- Closes a float's leg; carries motor, pump casing and battery. Salt water aft, dry forward.
- Stations: mm aft of the leg's end. Angles: anticlockwise, seen from aft.
- Leg: 94 mm opening; six M5 inserts on a 118 circle at 25, 75, 135, 195, 255, 315°, each within 1 mm. Sponge ring 96/108 mm, 4 thick, squeezed to 2.7.
- Battery can: bore 84, ending at -4; M3 screws at -9, every 90° from 45°.
- Speed controller, needs cooling: 48 x 32 mm, M3 ears 57 apart along 90°, centred 8 mm toward 180°.
- Motor can: bore 48, from 15. Bearing 22 x 7 at 17. Four M4 tie rods on a 64 circle from 45°.
- Casing: bore 151.3; eight M4 radial screws at 10.5, 20° either side of each quadrant.
- M6 probe at radius 34, 0°; 3.7 mm motor leads at radius 17.5, 0 and ±24°.
- Loads: 100 N thrust, 2.5 N m.
- 2,000 a year.

Heat from the controller and the battery has to cross this piece to the water, so it is aluminium, anodised against salt. Nearly every interface is round and on one axis, which makes it a turned part with some milling and drilling.

The controller sits on the floor of a 75 mm pocket, with 14 mm of solid metal between it and the wet hub. The pocket's wall doubles as the battery can's spigot. Aft, a 9 mm spigot with an O-ring groove centres the motor can, and the bearing seat lies inside it.

The outside is 151 mm. Between hub and rim the web is milled down to 6 mm to save weight. A channel 2.7 mm deep sets the sponge's squeeze, while the face round it bears on the leg; behind the channel 3.3 mm of web remains, ample for these loads. The leg's screw holes are 7 mm, which takes up the 1 mm scatter of the inserts.

CAD program (build123d, mm):

```python
"""Motor bracket. It shuts the leg, carries motor, jet housing and battery, and cools the speed controller and the battery's can."""

import math
from build123d import *

LOW, HIGH = (Align.CENTER, Align.CENTER, Align.MIN), (Align.CENTER, Align.CENTER, Align.MAX)
PORT, STARBOARD = SIDES = (-1, 1)
SQUEEZED = 2.7
GASKET_W = 6
GASKET_SHY = 1
NUT_CLEARANCE = 7
HOUSING_S = 1.5
LEG_OPENING, LEG_CIRCLE, LEG_ANGLES = 94, 118, (25, 75, 135, 195, 255, 315)  # the first hole is out of step, so a jet bolts on one way only
BRACKET_D, RIM_D, HUB_D, PILOT_S, WEB_S, RADIAL_S, RIM_S = 151, 134, 82, -4, 6, 10.5, 15
RADIAL_SPREAD = 20
POCKET_D, FLOOR_S, SLEEVE_S = 75, 1, -14  # the bracket's dry pocket, whose wall is the battery can's spigot
PROBE_R = 34
PHASE_R, PHASE_D, PHASE_ANGLES = 17.5, 4.5, (-24, 0, 24)
ESC_X = -8
ESC_EARS = 57
CELL_CAN_D = 88
CELL_CAN_WALL = 2
CELL_CAN_PLAY = 0.3
CELL_CAN_SCREW_S = -9
CAN_BORE = 48
SPIGOT_L = 9
FIT = 0.06
GROOVE_W = 2.7
GROOVE_DEEP = 1.5
GROOVE_IN = 3
TIE_CIRCLE = 64
BEARING_D = 22
FRONT_BEARING_S = 17
BREAK = 0.5
CELL_CAN_BORE = CELL_CAN_D - 2 * CELL_CAN_WALL


def at_angle(r, degrees, z=0):
    return Vector(r * math.cos(math.radians(degrees)), r * math.sin(math.radians(degrees)), z)


def circle_of(diameter, count, start=0, z=0):
    return [at_angle(diameter / 2, start + 360 * k / count, z) for k in range(count)]


def radial(r, degrees, z):
    """A place on a cylinder, with z pointing outward."""
    return Location(at_angle(r, degrees, z), (0, 0, degrees)) * Rot(0, 90, 0)


def profile(*points):
    """A closed outline of (radius, z) points, to be revolved about z; a third number rounds that corner."""
    with BuildSketch(Plane.XZ, mode=Mode.PRIVATE) as outline:
        Polygon(*[point[:2] for point in points], align=None)
        for r, z, radius in (point for point in points if len(point) == 3):
            fillet(outline.vertices().sort_by_distance((r, z))[0], radius)
    return outline.sketch


LEG_HOLES = [at_angle(LEG_CIRCLE / 2, angle) for angle in LEG_ANGLES]
TIE_HOLES = circle_of(TIE_CIRCLE, 4, 45)
ESC_HOLES = [Vector(ESC_X, side * ESC_EARS / 2) for side in SIDES]
PHASE_HOLES = [at_angle(PHASE_R, angle) for angle in PHASE_ANGLES]
RADIAL_ANGLES = range(0, 360, 90)
HOUSING_ANGLES = [angle + side * RADIAL_SPREAD for angle in RADIAL_ANGLES for side in SIDES]
CELL_CAN_ANGLES = [angle + 45 for angle in RADIAL_ANGLES]
LEG_GASKET_D = LEG_OPENING + 2 * (GASKET_SHY + GASKET_W)


def spigot(bore, foot, way):
    """The outline of a spigot from its foot to its tip, with the O-ring's groove and a lead-in."""
    r, floor = (bore - FIT) / 2, bore / 2 - GROOVE_DEEP
    steps = [(r, 0), (r, GROOVE_IN), (floor, GROOVE_IN), (floor, GROOVE_IN + GROOVE_W), (r, GROOVE_IN + GROOVE_W), (r, SPIGOT_L - BREAK), (r - BREAK, SPIGOT_L)]
    return [(x, foot + way * z) for x, z in steps]


PILOT_R, CHANNEL_R, SEAT_R = LEG_OPENING / 2 - 0.8, LEG_GASKET_D / 2 + 0.3, BEARING_D / 2
SLEEVE_R = (CELL_CAN_BORE - CELL_CAN_PLAY) / 2
BRACKET_POCKET = [(POCKET_D / 2 + BREAK, SLEEVE_S), (POCKET_D / 2, SLEEVE_S + BREAK), (POCKET_D / 2, FLOOR_S)]
BRACKET_FRONT = [(SLEEVE_R - 1, SLEEVE_S), (SLEEVE_R, SLEEVE_S + 1), (SLEEVE_R, PILOT_S), (PILOT_R - 1, PILOT_S), (PILOT_R, PILOT_S + 1), (PILOT_R, 0),
                 (BRACKET_D / 2 - HOUSING_S, 0), (BRACKET_D / 2, HOUSING_S)]
BRACKET_RIM = [(BRACKET_D / 2, RIM_S - BREAK), (BRACKET_D / 2 - BREAK, RIM_S)]
BRACKET_SPIGOT = spigot(CAN_BORE, RIM_S, 1)
BRACKET_SEAT = [(SEAT_R + BREAK, RIM_S + SPIGOT_L), (SEAT_R, RIM_S + SPIGOT_L - BREAK), (SEAT_R, FRONT_BEARING_S - 1)]
TIE_TAP, ESC_TAP = (8.2, 9.6), (6, 7.2)  # depth of thread and of drill

with BuildPart() as bracket:
    revolve(profile((0, FLOOR_S), *BRACKET_POCKET[::-1], *BRACKET_FRONT, *BRACKET_RIM, *BRACKET_SPIGOT, *BRACKET_SEAT, (0, BRACKET_SEAT[-1][1])), Axis.Z)
    with BuildSketch(Plane.XY.offset(RIM_S)):
        Circle(RIM_D / 2)
        Circle(HUB_D / 2, mode=Mode.SUBTRACT)
    extrude(amount=WEB_S - RIM_S, mode=Mode.SUBTRACT)
    with BuildSketch():  # the gasket's channel sets its squeeze; the face round it bears on the leg
        Circle(CHANNEL_R)
        Circle(PILOT_R, mode=Mode.SUBTRACT)
    extrude(amount=SQUEEZED, mode=Mode.SUBTRACT)
    for holes, d in ((LEG_HOLES, NUT_CLEARANCE), (PHASE_HOLES, PHASE_D), ([(PROBE_R, 0)], 6)):
        with Locations(*holes):
            Hole(d / 2)
    with Locations(*[Pos(hole.X, hole.Y, RIM_S) for hole in TIE_HOLES]):  # M4, blind
        Cylinder(2, TIE_TAP[1], align=HIGH, mode=Mode.SUBTRACT)
    with Locations(*[Pos(hole.X, hole.Y, FLOOR_S) for hole in ESC_HOLES]):  # M3, blind
        Cylinder(1.5, ESC_TAP[1], align=LOW, mode=Mode.SUBTRACT)
    with Locations(*[radial(BRACKET_D / 2, angle, RADIAL_S) for angle in HOUSING_ANGLES]):  # M4, through the rim
        Cylinder(2, BRACKET_D - RIM_D + 2, mode=Mode.SUBTRACT)
    with Locations(*[radial(SLEEVE_R, angle, CELL_CAN_SCREW_S) for angle in CELL_CAN_ANGLES]):  # M3, through the pocket's wall
        Cylinder(1.5, 2 * SLEEVE_R - POCKET_D + 2, mode=Mode.SUBTRACT)

result = bracket.part
```
